Three of these tie the two side beams of a spraying drone into a frame, and one pattern must serve all three places: 9,000 a year. The beams' inner faces are 158 mm apart and 70 mm high; measured from mid-height and the middle of the span, each has 5.5 mm holes 30 mm above and below, through which M5 screws reach 11 to 14 mm inward. Cables pass in three rubber grommets, made for 25 mm holes in a 3 mm panel, at the middle and 54 mm to each side, and a battery socket is held by two M4 screws 26 mm to each side and 13 mm up. The rotors bend the worst-placed member with 93 N m in the upright plane, in rain and pesticide mist.

The bending arrives through two screws 60 mm apart, so it becomes 93 / 0.06 = 1.55 kN of pull and push at the upper and lower edges. The metal belongs there. I choose a profile with a 10 mm wide bulb along each edge and a 3 mm web between, which is also the panel that the grommets need.

Each bulb takes an M5 thread in its end, 16 mm deep for the longest screw, with 2.5 mm of metal left at its sides. Around the thread about 70 mm² remain, so the stress is 1,550 / 70 = 22 MPa, low for 6061-T6.

The section is constant, and 9,000 pieces of 158 mm use 1.4 km a year, enough to pay for an extrusion die. Each piece is sawn, drilled in a jig and anodised. All three get the battery socket's holes, so there is only one part to stock.

The part in OpenSCAD (millimetres):

```openscad
// Cross member.

$fn = 96;

ARM_Z = 255;
CLEAR_4 = 4.5;  // ISO 273 medium clearance hole
BEAM_Y = 87;
BEAM_W = 16;
BEAM_H = 70;
BEAM_FLANGE = 10;
BEAM_IN = BEAM_Y - BEAM_W / 2;
BOLT_ROWS = [(BEAM_H - BEAM_FLANGE) / 2, (BEAM_FLANGE - BEAM_H) / 2];
CROSS_WEB = 3;
CROSS_HOLES = [-54, 0, 54];
CROSS_HOLE_D = 25;
SOCKET_SCREWS = [[-26, 268], [26, 268]];
eps = 0.01;

// An outline from its half on +y.
function closed(half) = concat(
    half,
    [for (i = [len(half) - 1 : -1 : 0]) [half[i][0], -half[i][1]]]
);

// A web with a square bulb on each edge, as (x, z).
module cross_section() {
    bulb = BEAM_FLANGE / 2;
    web = CROSS_WEB / 2;
    top = BEAM_H / 2;

    // inner corners rounded by 2, outer corners by 1
    offset(r = -2) offset(delta = 2)
        offset(r = 1) offset(delta = -1)
            polygon(closed([
                [-web, top - BEAM_FLANGE - 2],
                [-bulb, top - BEAM_FLANGE + 1],
                [-bulb, top],
                [bulb, top],
                [bulb, top - BEAM_FLANGE + 1],
                [web, top - BEAM_FLANGE - 2]
            ]));
}

// Holes through the web, as (y, z).
module web_holes() {
    for (y = CROSS_HOLES)
        translate([y, 0]) circle(d = CROSS_HOLE_D);
    for (p = SOCKET_SCREWS)
        translate([p[0], p[1] - ARM_Z]) circle(d = CLEAR_4);
}

// A stepped bolt hole going down from z = 0.
module bolt_hole() {
    for (hole = [[5, 16], [4.2, 19]])
        translate([0, 0, -hole[1]])
            cylinder(d = hole[0], h = hole[1] + eps);
}

difference() {
    rotate([90, 0, 0])
        linear_extrude(height = 2 * BEAM_IN, center = true)
            cross_section();

    rotate([90, 0, 90])
        linear_extrude(height = 2 * CROSS_WEB, center = true)
            web_holes();

    for (z = BOLT_ROWS, side = [0, 180])
        rotate([0, 0, side])
            translate([0, BEAM_IN, z])
                rotate([-90, 0, 0])
                    bolt_hole();
}
```
